Design the fastest driven gear of a small steering servo. Heights count from the underside of its wheel.

- Driven by a brass pinion: 7 teeth, module 0.3, shift +0.5, 6.15 mm away, up to 0.9 mm high.
- Drives a wheel: 34 teeth, module 0.3, shift −0.5, 6.475 mm away, from 2.05 to 3.15 mm.
- Both meshes have 20° teeth.
- Turns on a fixed 1.2 mm steel pin. A boss round the pin, 2.6 mm across, reaches 0.35 mm up. The next gear on the pin starts at 3.45 mm.
- On the brass pinion's side, a fixed wall begins 5.45 mm from the axis.
- Torque 0.011 N·m at stall; 3,400 rpm running free, reversing.
- Damp air up to 50 °C, light grease.
- 300,000 a year.

The centre distances settle the teeth: 34 on the wheel and 9 on the pinion. At stall the pinion carries 0.011 N·m / 1.35 mm = 8 N, which is light enough for unfilled acetal. Acetal also spares the brass pinion and hardly swells in damp air, which matters in so fine a mesh. Wheel and pinion are moulded as one piece.

The wheel is 0.8 mm thick. A cup 2.9 mm across and 0.4 mm deep fits over the pin's boss, and would leave a web of just 0.4 mm under the pinion. A 6.4 mm hub thickens it, ending at 1.75 mm, 0.3 mm below the driven wheel.

The small pinion is shifted by +0.55, which leaves about 0.5 mm of rim round the 1.23 mm bore. Three gates keep the wheel round, and their stubs lie sunk in 0.3 mm wells. The total height of 3.4 mm leaves 0.05 mm to the next gear.

CAD program (CadQuery, mm):

```python
"""Gear one."""

from math import acos, cos, pi, radians, sin, tan
import cadquery as cq

RIB = 0.8
PRESSURE_ANGLE, BACKLASH = 20, 0.05  # each gear's backlash, in modules
# module, count, shift, tip, foot
WHEEL_1 = (0.3, 34, -0.55, 5.25, 4.82)
PINION_1 = (0.3, 9, 0.55, 1.78, 1.28)
FACE_1 = 0.8
FACE_2 = 1.1
GAP, STACK_GAP, END_PLAY = 0.2, 0.3, 0.05  # the stack gap lies where the end plays of three gears add up
RUN_PLAY = 0.03
HUB_1_D, CUP_D, CUP = 6.4, 2.9, 0.4  # the cup sits over the boss of the pin
GATES = 3
GATE_R = 2.3
GATE_WELL_D = 1.2
GATE_WELL_DEPTH = 0.3
DECK = -1.0
LEVEL_1 = DECK  # underside of the wheel; the levels count from 1 mm above it
BRIDGE_UNDER = LEVEL_1 + FACE_1 + GAP + END_PLAY
BRIDGE_TOP = BRIDGE_UNDER + RIB
LEVEL_2 = BRIDGE_TOP + GAP
LEVEL_3 = LEVEL_2 + FACE_2 + STACK_GAP
MIDDLE_PIN_D = 1.2
PIN_CHAMFER = 0.1


def gear_outline(teeth, gap=False):
    """Involute toothing with full round roots; a tooth, or a gap, faces +x. Under the base circle the flank is radial."""
    module, count, shift, tip, foot = teeth
    pitch_r = module * count / 2
    base_r = pitch_r * cos(radians(PRESSURE_ANGLE))
    thickness = pi / 2 + 2 * shift * tan(radians(PRESSURE_ANGLE)) - BACKLASH
    step = 2 * pi / count

    def involute(r):
        return tan(acos(base_r / r)) - acos(base_r / r)

    def at(r, angle):
        return cq.Vector(r * cos(angle), r * sin(angle), 0)

    start_r = max(base_r, foot)
    radii = [start_r + (tip - start_r) * share for share in (0, 0.04, 0.16, 0.36, 0.64, 1)]
    flank = [(r, thickness / count + involute(pitch_r) - involute(r)) for r in radii]
    foot_angle = flank[0][1]
    rising = [at(r, -half) for r, half in flank]
    falling = [at(r, half) for r, half in reversed(flank)]
    inward = at(-1, foot_angle - acos(base_r / start_r))
    tooth = [
        cq.Edge.makeSpline(rising),
        cq.Edge.makeThreePointArc(rising[-1], at(tip, 0), falling[0]),
        cq.Edge.makeSpline(falling),
    ]
    if foot < base_r:
        tooth = [
            cq.Edge.makeLine(at(foot, -foot_angle), rising[0]),
            *tooth,
            cq.Edge.makeLine(falling[-1], at(foot, foot_angle)),
        ]
    root = cq.Edge.makeTangentArc(at(foot, foot_angle), inward, at(foot, step - foot_angle))
    outline = cq.Wire.assembleEdges(
        [
            edge.rotate(cq.Vector(0, 0, 0), cq.Vector(0, 0, 1), (k + gap / 2) * 360 / count)
            for k in range(count)
            for edge in [*tooth, root]
        ]
    )
    return cq.Workplane("XY").add(outline).toPending()


height = LEVEL_3 - END_PLAY - LEVEL_1
pin_d = MIDDLE_PIN_D
hub = LEVEL_2 - STACK_GAP - LEVEL_1

wheel = gear_outline(WHEEL_1, gap=True).extrude(FACE_1)
pinion = gear_outline(PINION_1).extrude(height - hub).translate((0, 0, hub))
cup = cq.Workplane("XY").circle(CUP_D / 2).extrude(CUP)
gate_wells = (
    cq.Workplane("XY")
    .polarArray(GATE_R, 0, 360, GATES)
    .circle(GATE_WELL_D / 2)
    .extrude(GATE_WELL_DEPTH)
)

gear = (
    wheel
    .union(cq.Workplane("XY").circle(HUB_1_D / 2).extrude(hub))
    .union(pinion)
    .cut(cup)
    .cut(gate_wells)
)

# the pin's hole enters from below, at the bottom of the cup
result = (
    gear.faces("<Z")
    .workplane(offset=-CUP, origin=(0, 0, 0))
    .cskHole(pin_d + RUN_PLAY, pin_d + 2 * PIN_CHAMFER, 90, depth=height)
)
```
